- Bearing for the knee joint of a wheelchair's elevating leg rest.
- A leg tube, 22 mm outside with a 1.8 mm wall, swings between two steel cheeks whose inner faces are 22.4 mm apart.
- An M8 bolt passes through cheeks and tube and is tightened fully. The leg must still swing freely through 64 degrees.
- The leg tube can be cross-drilled to suit.
- Worst load: up to 3 kN on either wall of the leg tube, when the rider pushes on the footplate.
- Slow, occasional movement; splash and disinfectant.
- 20,000 a year.

If the bolt pulled the cheeks onto the leg tube, the joint would seize. The bush takes that pull instead, and gives the leg a smooth surface to turn on.

It is a length of 12 x 1.8 mm tube in S355, sawn square and zinc plated. At 22.4 mm long it just fills the space between the cheeks. The 22 mm leg tube keeps 0.2 mm of play on each side as long as the bush holds its length.

That takes S355. Tightened fully, an M8 bolt of class 8.8 pulls with about 17 kN, and the bush's section is 57.7 mm²: 17,000 / 57.7 = 295 MPa. In S235 that is a quarter over the yield of 235: the bush would shorten and the cheeks could grip the leg. S355 in the same size carries 355 x 57.7 = 20 kN.

The 8.4 mm bore slips over the M8 bolt, which backs up the wall. The leg tube is drilled 12.2 mm for a running fit.

The outside diameter spreads the load on the leg's thin walls: 3,000 / (12 x 1.8) = 139 MPa, against 355 at the yield of the S355 bush. Turning straight on the 8 mm bolt, the same wall would see 208 MPa and wear on the thread.

The model, in FreeCAD:

```python
"""Knee bush."""

import FreeCAD as App
import Part
from FreeCAD import Vector

TUBE = 22
SPACER = (12, 1.8)  # in S355; a fully tightened M8 bolt would shorten S235
R = TUBE / 2
PLAY = 0.2

d, wall = SPACER

origin = Vector(0, 0, 0)
axis = Vector(0, 1, 0)

half = Part.makeCylinder(d / 2, R + PLAY, origin, axis).cut(
    Part.makeCylinder(d / 2 - wall, R + PLAY, origin, axis)
)
result = half.fuse(half.mirror(origin, axis))
Part.show(result)
```
